The lower end of a toy's handset comes off to change two upright AA cells.

Datum: middle of the handset's base; x along it, y to the back, z up, mm.

- Body above: joint at z 19.5, round-ended, centres 82 apart, radius 11.57. A lip 1.2 thick reaches 2 down, 1.6 inside the skin, with a 2 mm gap at the back's middle.
- Body's screw boss: 4.8 across at (0, 4.5), ending at z 9.
- Screw: 2.3 thread, 1.6 waist, 4.4 head. It needs a tool and must stay in the cover (IEC 62115).
- Cells at x ±17.4, y 2.4. A flat steel contact, 0.3 thick, joins them, underside at z 5.6, with 1.5 holes at x ±8.2. It reaches x ±21.4, passes in front of the screw at y -2.3 to 0.5, and comes off with the cover.
- Each cell presses with up to 2.8 N.
- It must not close the wrong way round.
- Comfortable in small hands; 100,000 a year.

This cover is also the cells' lower contact holder, so it is a deep cup, moulded in black ABS with a 1.5 mm wall. Its lower edge is rounded by 9 mm for the hand.

The screw sits in a well with a 1.2 mm floor. The hole there is 1.85 mm: the 2.3 thread is driven through once, and afterwards the waist turns freely but the thread can't drop back. A socket above centres the body's boss.

Crossed ribs under each cell end at z 5.6 and back the thin contact against the springs. Two 1.4 mm pegs pass through its holes and are heat-staked, so no loose metal falls out when a child's parent changes the cells.

A rib inside the back enters the gap in the body's lip. Turned round, it meets the lip instead, and the cover stands open by 1.8 mm.

The model, in FreeCAD:

```python
"""Remote cover."""

import math
import FreeCAD as App
import Part
from FreeCAD import Vector

WALL = 1.5
RIB = 1.1
DRAFT = 0.6
LEAD_IN = 0.4
CAPTIVE_HOLE, CAPTIVE_WELL, CAPTIVE_BOSS, CAPTIVE_FLOOR = 1.85, 4.8, 4.8, 1.2  # the thread can't pass the hole in the cover's floor
RC_SPAN, RC_R, RC_SEAM, RC_TOP, RC_EDGE = 82, 12, 19.5, 61, 9
RC_CELL_X = 17.4
RC_CELL_Y = 2.4
RC_COVER_SCREW_Y = 4.5
CONTACT_PEG_D = 1.4
CONTACT_PEG_L = 2.4
STAKE_D = 2.4
CONTACT_T = 0.3
CONTACT_W = 8
CONTACT_PEGS = (4.6, 8.2)
CONTACT_LOW = 5.6
SIDES = (1, -1)


def lean(length, angle=DRAFT):
    return abs(length) * math.tan(math.radians(angle))


def oblong(face, span):
    """A profile (radius, height), drawn at x = -span / 2, run round two half circles that lie span apart."""
    straight = face.extrude(Vector(span, 0, 0))
    turn = face.revolve(Vector(-span / 2, 0, 0), Vector(0, 0, 1), 180)
    half = straight.fuse(turn)
    return half.fuse(half.rotated(Vector(0, 0, 0), Vector(0, 0, 1), 180)).removeSplitter()


def post(at, d, tip, root):
    """A boss or core pin of diameter d at its tip, drafted toward its root."""
    return Part.makeCone(d / 2 + lean(tip - root), d / 2, tip - root, Vector(*at, root))


def lead_in(at, d, mouth, size=LEAD_IN):
    """The chamfer at the mouth of a bore that runs down from it."""
    return Part.makeCone(d / 2, d / 2 + size, size, Vector(*at, mouth - size))


def bore(at, d, mouth, bottom):
    return Part.makeCylinder(d / 2, mouth - bottom, Vector(*at, bottom)).fuse(lead_in(at, d, mouth))


def captive_well(at, joint, outside):
    """In a battery cover: the room for the head, and the hole through which the thread is run once."""
    return [
        post(at, CAPTIVE_WELL, joint - CAPTIVE_FLOOR, outside),
        Part.makeCylinder(CAPTIVE_HOLE / 2, joint - outside, Vector(*at, outside)),
    ]


RC_LOW_R = RC_R - lean(RC_TOP - RC_SEAM)
RC_COVER_JOINT = 9
RC_COVER_SCREW = (0, RC_COVER_SCREW_Y)
CONTACT_END = RC_CELL_X + CONTACT_W / 2


def contact_peg(x, root):
    """A peg through a contact, with its end staked to a head."""
    neck = root + CONTACT_T
    head = (CONTACT_PEG_L - CONTACT_T) * (CONTACT_PEG_D / STAKE_D) ** 2
    return [
        Part.makeCylinder(CONTACT_PEG_D / 2, CONTACT_T, Vector(x, RC_CELL_Y, root)),
        Part.makeCylinder(STAKE_D / 2, head, Vector(x, RC_CELL_Y, neck)),
    ]


def cover_skin(inset=0.0):
    x = -RC_SPAN / 2
    radius = RC_EDGE - inset
    corner = RC_LOW_R - lean(RC_SEAM) - inset
    slope = math.atan2(lean(RC_SEAM), RC_SEAM - inset)
    # the rounded edge touches floor and wall at this distance from the corner
    reach = radius * math.tan(math.pi / 4 - slope / 2)
    to_corner = math.hypot(reach, radius)

    floor_end = Vector(x, corner - reach, inset)
    middle = Vector(x, corner - reach + radius * reach / to_corner, inset + radius - radius * radius / to_corner)
    wall_start = Vector(x, corner + reach * math.sin(slope), inset + reach * math.cos(slope))
    wall_end = Vector(x, RC_LOW_R - inset, RC_SEAM)
    axis_low, axis_high = Vector(x, 0, inset), Vector(x, 0, RC_SEAM)

    profile = Part.Wire([
        Part.LineSegment(axis_low, floor_end).toShape(),
        Part.Arc(floor_end, middle, wall_start).toShape(),
        Part.LineSegment(wall_start, wall_end).toShape(),
        Part.LineSegment(wall_end, axis_high).toShape(),
        Part.LineSegment(axis_high, axis_low).toShape(),
    ])
    return oblong(Part.Face(profile), RC_SPAN)


room, peg_x = cover_skin(WALL / 2), CONTACT_PEGS[1]


def rib(x0, y0, x1, y1, top):
    """A rib that stands on the floor and narrows toward its top."""
    x0, x1 = sorted((x0, x1))
    d = lean(top)
    # a wedge narrows along y, so it is stood up
    wedge = Part.makeWedge(x0, 0, -y1, -y1 + d, x0 + d, x1, top, -y0, -y0 - d, x1 - d)
    return wedge.rotated(Vector(0, 0, 0), Vector(1, 0, 0), 90).common(room)


cover = cover_skin().cut(cover_skin(WALL))
cover = cover.fuse(post(RC_COVER_SCREW, CAPTIVE_WELL + 2 * RIB, RC_COVER_JOINT + 1, 0).common(room)).removeSplitter()
for tool in [
    *captive_well(RC_COVER_SCREW, RC_COVER_JOINT, -1),
    bore(RC_COVER_SCREW, CAPTIVE_BOSS + 0.25, RC_COVER_JOINT + 1, RC_COVER_JOINT),
]:
    cover = cover.cut(tool)

parts = [rib(-0.7, RC_LOW_R - WALL - 1.5, 0.7, RC_R, RC_SEAM - 0.2)]  # key: turned round, the cover stands on the body's lip
for s in SIDES:  # ribs that back the bridge contact under the cells
    parts.append(rib(s * peg_x, RC_CELL_Y - 0.65, s * CONTACT_END, RC_CELL_Y + 0.65, CONTACT_LOW))
    parts.append(rib(s * RC_CELL_X - 0.65, RC_CELL_Y - CONTACT_W / 2, s * RC_CELL_X + 0.65, RC_CELL_Y + CONTACT_W / 2, CONTACT_LOW))
    parts.append(post((s * peg_x, RC_CELL_Y), 2.6, CONTACT_LOW, 1))
    parts.extend(contact_peg(s * peg_x, CONTACT_LOW))
for part in parts:
    cover = cover.fuse(part)

result = cover.removeSplitter()
Part.show(result)
```
